This is the back half of a robot's body skin, from 338 mm above the floor to its crown at 1,330. With x forward from the robot's centre, it meets the front half at x = -45, where the body is 502 mm wide at the bottom, 506 at height 420 and 484 at 800. A cap covers the crown from x = -123 to 17. Two metal lips bear on its inside, along a plane through x = -193 at height 860 that leans 2 degrees forward; M4 posts pass into them at y = ±150, heights 560 and 1,060. Those posts carry a back cover, 452 mm wide at the foot, from height 488 to 1,268. Behind that cover, 80 mm fans sit at y = ±60, height 978, a stop button reaches in at 1,222, and computers 172 × 120 mm come out between 595 and 905. A 22 mm lamp shines from below the cover at 438. Eight tabs are bonded inside the seam edges, four a side at heights 350, 563, 801 and 1,102; M4 screws hold them to the frame through 7 mm holes, and the front half is screwed to their noses. The shell must be adjustable to line up with the front. Passengers lean on it. Yearly number: 100.

A metre-high skin at 100 a year suits vacuum forming: ABS on one tool, routed and painted. The wall is to be 3 mm after forming. At height 800 the draw stretches 484 mm of sheet to about 770, so the sheet must start at 5 mm; one of 3 mm would end at about 1.9. The sides have 1.3 degrees of draft away from the seam, so the shell comes off the tool backward.

The lips call for a flat, so the back is hollowed to one and sweeps out below through a 70 mm radius into a ledge. The back cover stands on the flat, and the lamp has its 22 mm hole in the hollow. Outer creases have a 5 mm radius, because a sharp one would thin the sheet.

All other openings in the back lie under the back cover, so their cut edges don't show. The service opening is 250 × 310 mm, large enough for one computer at a time. Two 76 mm holes feed the fans, and a 48 × 56 mm one takes the stop button's body. The post holes are 7 mm for M4, which gives 1.5 mm each way to set the shell before tightening.

CAD program (FreeCAD, mm):

```python
"""Rear shell."""

import math
import FreeCAD as App
import Part
from FreeCAD import Vector

set_hole = 7  # for M4, where a cover is set to its gaps
wall = 3  # all formed covers
sides = (1, -1)  # left, right
seam_x, seam_gap = -45, 0.6
body_bottom, shoulder, body_top = 338, 1100, 1330
body_rows = [  # z, half width, back, fullness of the back, before dome and scoop are taken off
    (300, 250, -222, 4.5), (338, 251, -248, 4.2), (420, 253, -298, 3.6), (500, 252, -335, 3.5),
    (620, 248, -352, 3.5), (800, 242, -350, 3.5), (1000, 234, -328, 3.5), (1150, 225, -300, 3.5),
    (1330, 218, -280, 3.5)]
dome_fullness, shell_draft, crease_r = 2.3, 1.3, 5
rear_crease_inside = 2.5
cap_x, cap_half, cap_nose, cap_end, cap_rise = -53, 70, 57, (226, 1118), 40  # the cap's tip (y, z); its edge faces up by cap_rise
back_lean, scoop_r, ledge_z, ledge_slope = 2, 70, 428, 14
lean_angle, slope_angle = math.radians(back_lean), math.radians(ledge_slope)
back_out = Vector(-math.cos(lean_angle), 0, math.sin(lean_angle))
back_up = Vector(math.sin(lean_angle), 0, math.cos(lean_angle))
back = App.Placement(Vector(-196, 0, 860), App.Rotation(Vector(0, -1, 0), back_up, back_out, "ZXY"))
ledge_out = Vector(-math.sin(slope_angle), 0, math.cos(slope_angle))
foot = back.multVec(Vector(0, ledge_z - back.Base.z, 0))
scoop_centre = foot + (back_out + ledge_out) * (scoop_r / (1 + back_out.dot(ledge_out)))
cover_posts = [(s * 150, v) for v in (-300, 200) for s in sides]
service_opening, service_row = (250, 310), -110
fans = [(s * 60, 118) for s in sides]
fan_size = 80
stop_pocket = (48, 56)
stop_pocket_row = 362
lamp_z, lamp_d = 438, 22  # on the ledge


def between(rows, z):
    """The row at height z, on curves through the rows that never overshoot them."""
    k = max(0, min(len(rows) - 2, sum(r[0] <= z for r in rows) - 1))
    rate = lambda j, i: (rows[j + 1][i] - rows[j][i]) / (rows[j + 1][0] - rows[j][0])

    def slope(j, i):
        p, q = rate(max(j - 1, 0), i), rate(min(j, len(rows) - 2), i)
        return 2 * p * q / (p + q) if p * q > 0 else 0

    h = rows[k + 1][0] - rows[k][0]
    t = (z - rows[k][0]) / h
    return [(1 + 2 * t) * (1 - t) ** 2 * rows[k][i] + t * (1 - t) ** 2 * h * slope(k, i) + t * t * (3 - 2 * t) * rows[k + 1][i] + t * t * (t - 1) * h * slope(k + 1, i)
            for i in range(1, len(rows[0]))]


def squircle(angle, n):
    """A point on a unit superellipse: n = 2 is a circle, 4 nearly a square."""
    c, s = math.cos(math.radians(angle)), math.sin(math.radians(angle))
    r = (abs(c) ** n + abs(s) ** n) ** (-1 / n)
    return r * c, r * s


def skin_point(level, angle):
    """A point of the rear body. Level is z up to the shoulder, then goes on by 3 for each degree of the dome."""
    narrowing, rise = squircle(max(level - shoulder, 0) / 3, dome_fullness)
    rise *= body_top - shoulder
    half, rear, full_back = between(body_rows, min(level, shoulder) + rise)
    c, s = squircle(angle, full_back)
    x = c * narrowing * (seam_x - rear)
    lean = 1 + math.tan(math.radians(shell_draft)) * x / 240
    return Vector(seam_x + x, s * narrowing * half * lean, min(level, shoulder) + rise * lean)


def skin_spot(level, angle, depth=0):
    """The point that lies depth under the skin, and the skin's normal there."""
    across = skin_point(level, angle + 1) - skin_point(level, angle - 1)
    up = skin_point(level + 3, angle) - skin_point(level - 3, angle)
    normal = across.cross(up)
    normal.normalize()
    return skin_point(level, angle) - normal * depth, normal


def skin(depth=0, lowest=308):
    """The rear body as one lofted solid, depth under its outside; it runs a little past the seam."""
    angles = [a + 180 for a in range(-105, 106, 7)]
    fine, count = range(lowest, 1365), 60
    run, total = [], 0
    for z in fine:
        total += sum((skin_point(z + 1, a) - skin_point(z, a)).Length for a in angles[::5])
        run.append(total)
    levels = [next(z for z, r in zip(fine, run) if r >= run[-2] * k / count) for k in range(count + 1)]  # even steps, or the loft would ripple
    sections = []
    for level in levels:
        level_off = depth * max(shoulder - level, 0) / (shoulder - levels[0])  # keeps the room's lowest section level
        points = [skin_spot(level + level_off * skin_spot(level, a)[1].z, a, depth)[0] for a in angles]
        if level in (levels[0], levels[-1]):
            a, b, c = points[0], points[len(points) // 3], points[2 * len(points) // 3]
            normal = (b - a).cross(c - a)
            normal.normalize()
            points = [p - normal * (p - a).dot(normal) for p in points]
        curve = Part.BSplineCurve()
        curve.interpolate(Points=points, Parameters=[float(i) for i in range(len(points))])
        sections.append(Part.Wire([curve.toShape(), Part.LineSegment(points[-1], points[0]).toShape()]))
    return Part.makeLoft(sections, True, False, False, 8)


def saddle(grow):
    """The room of the top cap: a round-ended band across the crown."""
    a, b = cap_half + grow, cap_nose + grow
    nose = Part.ArcOfEllipse(Part.Ellipse(Vector(0, cap_nose, 0), a, b), math.pi, 2 * math.pi).toShape()
    band = Part.makePolygon([Vector(a, cap_nose, 0), Vector(a, cap_nose + 320, 0), Vector(-a, cap_nose + 320, 0), Vector(-a, cap_nose, 0)])
    profile = Part.Face(Part.Wire([nose] + band.Edges))
    profile.Placement = App.Placement(Vector(cap_x, *cap_end), App.Rotation(Vector(1, 0, 0), 90 + cap_rise))
    out = Vector(0, math.cos(math.radians(cap_rise)), math.sin(math.radians(cap_rise)))
    parts = [profile.extrude(out * 150), profile.extrude(out * -150)]
    parts += [p.mirror(Vector(0, 0, 0), Vector(0, 1, 0)) for p in parts]
    return parts[0].multiFuse(parts[1:]).removeSplitter()


def scoop(depth=0):
    """What is hollowed out of the back: a flat that sweeps out into a ledge."""
    r = scoop_r + depth
    top = back.multVec(Vector(0, 600, -depth))
    tip = foot + Vector(-250, 0, -250 * math.tan(slope_angle)) - ledge_out * depth
    middle = back_out + ledge_out
    middle.normalize()
    flat_end, ledge_end = scoop_centre - back_out * r, scoop_centre - ledge_out * r
    sweep = Part.Arc(flat_end, scoop_centre - middle * r, ledge_end).toShape()
    lines = Part.makePolygon([ledge_end, tip, Vector(tip.x, 0, top.z), top, flat_end])
    profile = Part.Face(Part.Wire([sweep] + lines.Edges))
    return profile.translated(Vector(0, -300, 0)).extrude(Vector(0, 600, 0))


def shell_form(depth=0):
    """The solid that the rear shell is formed to, before it is trimmed."""
    seam = seam_x - seam_gap / 2 + depth / 4
    form = skin(depth).common(Part.makeBox(500, 600, 1200, Vector(seam - 500, -300, 250)))
    form = form.cut(scoop(depth))
    flank = max((f for f in form.Faces if isinstance(f.Surface, Part.BSplineSurface)), key=lambda f: f.Area)
    creases = [e for e in flank.Edges if e.CenterOfMass.x < seam_x - 30 and e.CenterOfMass.z > body_bottom]
    return form.makeFillet(rear_crease_inside if depth else crease_r, creases)


def rounded_block(size, row, r):
    """A block with round corners through the back's wall, centred on a row."""
    width, height = size
    block = Part.makeBox(width, height, wall + 2, Vector(-width / 2, row - height / 2, -wall - 1))
    return block.makeFillet(r, [e for e in block.Edges if e.BoundBox.ZLength > 1])


def rear_shell_openings():
    """Service opening, air ways to the fans and the stop button's pocket"""
    openings = [rounded_block(service_opening, service_row, 20)]
    openings += [Part.makeCylinder(fan_size / 2 - 2, wall + 2, Vector(x, y, -wall - 1)) for x, y in fans]
    openings.append(rounded_block(stop_pocket, stop_pocket_row, 12))
    return openings


def lamp_place():
    """In the middle of the ledge's hollow, with the direction outward."""
    drop = lamp_z - scoop_centre.z
    spot = Vector(scoop_centre.x + math.sqrt(scoop_r ** 2 - drop ** 2), 0, lamp_z)
    return spot, (scoop_centre - spot) * (1 / scoop_r)


shell = shell_form().common(Part.makeBox(500, 600, 1100, Vector(seam_x - 500, -300, body_bottom)))
shell = shell.cut(shell_form(wall))
shell = shell.cut(saddle(seam_gap / 2))

openings = rear_shell_openings()
openings += [Part.makeCylinder(set_hole / 2, wall + 2, Vector(x, y, -wall - 1)) for x, y in cover_posts]
for opening in openings:
    shell = shell.cut(opening.transformed(back.toMatrix()))

spot, outward = lamp_place()
shell = shell.cut(Part.makeCylinder(lamp_d / 2, wall + 4, spot + outward * 2, outward * -1))

result = shell
Part.show(result)
```
